We need the lowest plate of a 7 inch camera quadcopter, 500 a year. Four arm roots lie on it, clamped from above by a second plate, and the camera cage stands on its nose.

Datum: frame centre, x forward, y left, in mm. All screws are M3, come from below and are mirrored about y = 0:
- arms: (56.5, 36.7), (51.7, 26.2), (-2.6, 34.3), (5.7, 26.4)
- standoffs: (80, 15), (-4, 15.5)
- board stack: (47.25, 15.25), (16.75, 15.25)
- cage: (124.5, 13.75)

The cage's feet are 5.5 wide and run from x = 111.5 to 130.5. A soft bumper will be shaped to your nose and slid on from the front.

Worst load: a rear motor lifts with 20 N, 120 mm outside the plate's edge. Expect grit, wet grass and hands.

The plate has to clamp arms, carry the nose and stop there, so it ends at x = -10, just behind the rear arm screws. It is routed from 3 mm carbon sheet, 3K T700: flat, with every feature cut through or chamfered. Phenolic laminate won't do: it is about six times softer, and at full thrust a rear arm made of it bends by 9 mm instead of 1.4 mm.

Wings reach out under the arm roots and keep the outermost screws at least 5 mm inside the edge. The rear arm's moment is 20 x 120 = 2,400 N mm. Taken between the edge and the second screw, 17 mm further in, it pulls with about 140 N. Under one button head that is roughly 10 MPa.

The nose runs 0.8 to 4 mm past the cage's feet, so they stand fully on the plate and the bumper has an edge to grip. The cage screws lie 5.1 mm from the side edge.

Outer edges have 0.5 mm chamfers on both faces, to spare hands and leads. Screw holes are 3.2 mm, with a 0.3 mm lead-in underneath, where the screws enter. A diamond-shaped vent opens below the boards.

The part in FreeCAD (millimetres):

```python
"""Bottom plate."""

import math

import FreeCAD as App
import Part
from FreeCAD import Vector

M3_CLEAR = 3.2
HOLE_CHAMFER = 0.3
BOTTOM_T = 3
EDGE_CHAMFER = 0.5
FRONT_MOTOR, FRONT_ANGLE = (94, 119), 65.5
REAR_MOTOR, REAR_ANGLE = (-94, 121), 136.5
FRONT_NUT_AT, REAR_NUT_AT, NUT_PITCH = 90.5, 126, 11.5  # along the arm, from the motor
MIDDLE_POST = (-4, 15.5)
FRONT_POST = (80, 15)
STACK_X, STACK_PITCH = 32, 30.5  # flight stack: 30.5 x 30.5, M3
BOTTOM_OUTLINE = [(130.8, 2.5, 3), (134.8, 10.7, 2), (130, 18.6, 3), (100, 20, 100), (68, 22, 12), (65.5, 39, 2),
                  (55, 44.5, 2), (41, 28.5, 14), (17, 28.5, 18), (-1, 43, 2), (-10, 35, 2), (-10, 9, 4), (-2, 5, 4)]
STACK_VENT = [(STACK_X + 9, 0, 2), (STACK_X, 7, 2), (STACK_X - 9, 0, 2)]
TILT_X = 128.5
CHEEK_Y = 11
CHEEK_T = 5.5
CAGE_Y = CHEEK_Y + CHEEK_T / 2
CAGE_SCREW = (TILT_X - 4, CAGE_Y)  # above and below


def rounded(points):
    """The face inside an outline, each corner rounded by its radius."""
    corners = [Vector(x, y, 0) for x, y, _ in points]
    arcs = []
    for i, (corner, point) in enumerate(zip(corners, points)):
        radius = point[2]
        back = (corners[i - 1] - corner).normalize()
        ahead = (corners[(i + 1) % len(corners)] - corner).normalize()
        half_angle = back.getAngle(ahead) / 2
        reach = radius / math.tan(half_angle)
        middle = (back + ahead).normalize() * (radius / math.sin(half_angle) - radius)
        arcs.append((corner + back * reach, corner + middle, corner + ahead * reach))
    edges = []
    for i, arc in enumerate(arcs):
        edges.append(Part.LineSegment(arcs[i - 1][2], arc[0]).toShape())
        edges.append(Part.Arc(*arc).toShape())
    return Part.Face(Part.Wire(edges))


def mirrored(points):
    return [(p[0], -p[1], *p[2:]) for p in points]


def both_sides(half):
    return half + mirrored([p for p in reversed(half) if p[1]])


def pairs(*points):
    """Each point on the left, and its twin on the right."""
    return [(x, side * y) for x, y in points for side in (1, -1)]


def square(x, pitch):
    return pairs((x + pitch / 2, pitch / 2), (x - pitch / 2, pitch / 2))


def arm_place(motor, angle):
    """On a motor's axis, with x outward along its arm."""
    return App.Placement(Vector(motor[0], motor[1], 0), App.Rotation(Vector(0, 0, 1), angle))


def nut_places(motor, angle, first):
    places = [arm_place(motor, angle).multVec(Vector(-first - k * NUT_PITCH, 0, 0)) for k in range(2)]
    return [(p.x, p.y) for p in places]


FRONT_NUTS, REAR_NUTS = nut_places(FRONT_MOTOR, FRONT_ANGLE, FRONT_NUT_AT), nut_places(REAR_MOTOR, REAR_ANGLE, REAR_NUT_AT)
NUTS = pairs(*FRONT_NUTS, *REAR_NUTS)
STACK_HOLES = square(STACK_X, STACK_PITCH)


def plate(outline, thickness, windows, holes):
    """Chamfered on both faces, to spare straps, leads and hands. Screw holes are listed by diameter, and led in on the underside."""
    part = rounded(both_sides(outline)).extrude(Vector(0, 0, thickness))
    rims = [e for e in part.Edges if abs(e.CenterOfMass.z - thickness / 2) > thickness / 4]
    part = part.makeChamfer(EDGE_CHAMFER, rims)
    cutters = [rounded(window).extrude(Vector(0, 0, thickness)) for window in windows]
    for diameter, places in holes.items():
        for x, y in places:
            at = Vector(x, y, 0)
            cutters.append(Part.makeCylinder(diameter / 2, thickness, at))
            cutters.append(Part.makeCone(diameter / 2 + HOLE_CHAMFER, diameter / 2, HOLE_CHAMFER, at))
    return part.cut(cutters)


holes = {M3_CLEAR: NUTS + STACK_HOLES + pairs(FRONT_POST, MIDDLE_POST, CAGE_SCREW)}

result = plate(BOTTOM_OUTLINE, BOTTOM_T, [both_sides(STACK_VENT)], holes)
Part.show(result)
```
